A turbine's case must be centred in height on a runner that already hangs in its bearings. This piece makes up the height under one foot. Datum: the case's middle, x along the shaft, y toward the penstock, in mm.

- The gap is nominally 14, and is measured on each set.
- Above: the foot, x ±395, y 625 to 925. Below: a milled seat, x ±400, y 620 to 930.
- Four M30 screws pass at (±348, 700) and (±348, 850). The foot has 33 mm holes for them.
- Two 16 mm dowels pass at (±368, 775). They must locate the foot on the seat, whatever the packer's own position.
- The foot must be supported over its whole area after it has been shifted.
- Load: 25 kN, steady, with vibration.
- Damp house. 30 a year, each with its own height.

Only the height matters here, and it differs from set to set. So I laser-cut the outline from S235 plate, and grind both faces to the height measured on the machine, about 14 mm. One solid piece can't settle under vibration as a stack of loose shims can. The case presses with only 25,000 / (790 × 300) = 0.1 MPa. The screws press far harder: an M30 of class 8.8, fully tightened, pulls about 260 kN. Even if all of that went straight down under its 56 mm washer, round the 33 mm hole, it would be 260,000 / 1,608 = 160 MPa. S235 yields at about 235 MPa, so mild steel is enough.

The packer is 798 × 308 mm, 4 mm larger than the foot on every side. Foot and packer can each move 1.5 mm round the M30 screws in their 33 mm holes. They may end up 3 mm apart, and the foot still lies fully on the packer.

The dowels get 22 mm holes, with 3 mm of room all round. The packer therefore can't push them aside, and it needs no reaming with the foot.

The ground faces stay bare, because paint would change the height. The edges are painted against the damp, and so is the 4 mm rim that shows round the foot, once the screws are tight.

The model, in CadQuery:

```python
"""Far packer."""

import cadquery as cq

PACKER_T = 14
FAR_FOOT = (-395, 395, 625, 925)
FAR_BOLTS = [(x, y) for x in (-348, 348) for y in (700, 850)]
FAR_DOWELS = [(x, 775) for x in (-368, 368)]
CLEAR = {3: 3.4, 4: 4.5, 5: 5.5, 6: 6.6, 8: 9, 10: 11, 12: 13.5, 16: 17.5, 20: 22, 24: 26, 30: 33}
SIDES = (-1, 1)

x0, x1, y0, y1 = (edge + side * 4 for edge, side in zip(FAR_FOOT, 2 * SIDES))

result = (
    cq.Workplane("XY")
    .moveTo((x0 + x1) / 2, (y0 + y1) / 2)
    .rect(x1 - x0, y1 - y0)
    .pushPoints(FAR_BOLTS)
    .circle(CLEAR[30] / 2)
    .pushPoints(FAR_DOWELS)
    .circle(CLEAR[20] / 2)
    .extrude(PACKER_T)
)
```
